On each side of a quadcopter a thin boom carries a control receiver out at its tip, away from the power wiring. We need the piece that joins the two.

The boom is 8 x 8 mm with 0.5 mm chamfers. Take its end face as x = 0, outward positive, and its underside as z = 0. The receiver is a 13 mm square board lying level, with its centre at x 6.5 and its underside at z 12.5. An 8 mm square shield hangs 2.5 mm below it. A flat lead, 6 mm wide, lies on top of the boom, lifts off it at x -26 and climbs to the board's inner edge; leave its path free.

The receiver and lead weigh about 3 g, so a hard landing means only 2 N. The boom must not be weakened by more holes. 12,000 a year.

With no holes allowed in the boom, the cap is a socket bonded over its end. The socket is 8.5 mm square and 12 mm deep, which leaves a 0.25 mm glue line on each side at the mouth; the socket's 0.6° of draft narrows it to 0.12 mm at the inner end. Its sleeve ends 1.8 mm above the boom, under the climbing lead.

Beyond the boom's end the cap becomes a 15 mm round post that rises to z 12.5 and carries the board. An 8.5 mm square pocket in its top, 3 mm deep, takes the shield, so the board lies flat on the rim.

It is moulded in PA6-GF30. The post is cored from below to a 1.6 mm wall, since a solid 15 mm post would sink and cool slowly. The mould parts at the underside, and one slide forms the socket. The post has 1° of draft, and the socket's mouth is chamfered 0.4 mm to guide the boom in.

The part in build123d (millimetres):

```python
"""Boom cap. Bonded over the boom's end; z = 0 is the boom's underside.
x counts from the aircraft's centre, so the boom's end face lies at x = 154."""

import math
from build123d import *

BEAM_T = 8
BRACE_T = 6
THIN_WALL = 1.6
ROOT_R = 0.8
DRAFT = 1
FINE_DRAFT = 0.6
PLAY = 0.5  # across a moulded seat or window
LEG_L = 27
FOOT_H = 9
BRACE_Z = FOOT_H + LEG_L
ARM_Z = BRACE_Z + BRACE_T
BOOM_W = 8
BOOM_TO = 154
CAP_FROM, CAP_W, CAP_D, CAP_UNDER, CAP_EDGE = 142, 12, 15, 1.8, 0.6
RECEIVER_X = 160.5
RECEIVER_T = 1.5
RECEIVER_TOP = 56
RECEIVER_CAN_W = 8
RECEIVER_CAN_H = 2.5
UP = (Align.CENTER, Align.CENTER, Align.MIN)


def lean(height, angle=DRAFT):
    return height * math.tan(math.radians(angle))


def boom_socket():
    """The cap's room for the boom's end, with a glue line all round."""
    with BuildPart() as socket:
        with BuildSketch(Plane.YZ.offset(CAP_FROM)):
            with Locations((0, BEAM_T / 2)):
                RectangleRounded(BOOM_W + PLAY, BEAM_T + PLAY, 1)
        extrude(amount=BOOM_TO - CAP_FROM, taper=FINE_DRAFT)
        fillet(socket.edges().group_by(Axis.X)[-1], 0.6)
    return socket.part


def boom_cap_body():
    height, socket = RECEIVER_TOP - RECEIVER_T - ARM_Z + CAP_UNDER, boom_socket()
    with BuildPart() as cap:
        with Locations((RECEIVER_X, 0, -CAP_UNDER)):
            Cone(CAP_D / 2, CAP_D / 2 - lean(height), height, align=UP)
        chamfer(cap.edges().group_by(Axis.Z)[-1], CAP_EDGE)
        with BuildSketch(Plane.YZ.offset(CAP_FROM)) as sleeve:
            with Locations((0, BEAM_T / 2)):
                Trapezoid(CAP_W, BEAM_T + 2 * CAP_UNDER, 90 - DRAFT)
            fillet(sleeve.vertices().group_by(Axis.Y)[-1], 1.5)
        extrude(amount=RECEIVER_X - CAP_FROM)
        add(socket, mode=Mode.SUBTRACT)
        chamfer(cap.faces().sort_by(Axis.X)[0].inner_wires()[0].edges(), 0.4)
        with BuildSketch(Plane.XY.offset(height - CAP_UNDER)):
            with Locations((RECEIVER_X, 0)):
                RectangleRounded(RECEIVER_CAN_W + PLAY, RECEIVER_CAN_W + PLAY, 1)
        extrude(amount=-RECEIVER_CAN_H - PLAY, taper=DRAFT, mode=Mode.SUBTRACT)
    return cap.part


body, roof = boom_cap_body(), RECEIVER_TOP - RECEIVER_T - ARM_Z - RECEIVER_CAN_H - PLAY - THIN_WALL
with BuildPart() as coring:  # from below
    with Locations((RECEIVER_X, 0, -CAP_UNDER)):
        Cone(CAP_D / 2 - THIN_WALL, CAP_D / 2 - THIN_WALL - lean(roof + CAP_UNDER), roof + CAP_UNDER, align=UP)
    split(bisect_by=Plane((BOOM_TO + THIN_WALL, 0, 0), z_dir=(1, 0, -lean(1))))
    fillet(coring.edges().group_by(Axis.Z)[-1], ROOT_R)
with BuildPart() as cap:
    add(body)
    add(coring.part, mode=Mode.SUBTRACT)

result = cap.part
```
